Two roller halves of a pool robot turn on one fixed axle that crosses the machine. From the robot's middle plane, on both sides alike, it passes a support of 12.12 mm bore out to 3.2 mm, roller bushes of 12 mm bore at 4 to 13 mm and 192 to 201 mm, and ends in a blind plastic socket of 12.1 mm bore from 205.5 to 220 mm, whose 3 mm floor has a 4.4 mm hole on the axis. Set down full of water on one corner, the robot loads one half's inner bush with 146 N and its outer one with 104 N. The axle must not slide or turn while rollers are pushed on from the sides, and a 3.5 mm screw in the support, pointing up at the axis from below, is available for that; the water is chlorinated, and 12,000 axles are needed a year.

Nothing here needs more than a straight round bar, so I cut bright stainless 316 at 12 mm and leave its surface as the bushes' running face. It is 440 mm long and reaches the floors of both sockets.

A 4 mm cross hole at the middle takes the tip of the support's screw, which stops sliding and turning. That hole is also the weakest section. With the loaded half taken as clamped at the support, the moment there is 2.0 N m on 74 mm³, or 27 MPa, far below the steel's yield.

Both ends have M4 threads 12.5 mm deep, so screws through the socket floors hold the sides to the axle. The ends are chamfered by 1.5 mm, which leads them into bushes and sockets. Both ends are alike, so the bar can go in either way.

The model, in FreeCAD:

```python
"""Axle. Bright bar, chamfered and tapped at both ends. A screw in its cross hole keeps it from sliding and turning"""

import FreeCAD as App
import Part
from FreeCAD import Vector

CLEAR = {2.9: 3.3, 3: 3.4, 3.5: 4, 4: 4.4, 4.2: 4.7, 5: 5.5}
AXLE_D, AXLE_X, AXLE_CHAMFER = 12, 220, 1.5

AXLE_THREAD = 4
THREAD_DEEP = 12.5

axle = Part.makeCylinder(AXLE_D / 2, 2 * AXLE_X, Vector(0, 0, -AXLE_X))
axle = axle.makeChamfer(AXLE_CHAMFER, [e for e in axle.Edges if isinstance(e.Curve, Part.Circle)])
for side in (1, -1):
    axle = axle.cut(Part.makeCylinder(AXLE_THREAD / 2, THREAD_DEEP, Vector(0, 0, side * AXLE_X), Vector(0, 0, -side)))
axle = axle.cut(Part.makeCylinder(CLEAR[3.5] / 2, 2 * AXLE_D, Vector(0, -AXLE_D, 0), Vector(0, 1, 0)))

result = axle
Part.show(result)
```
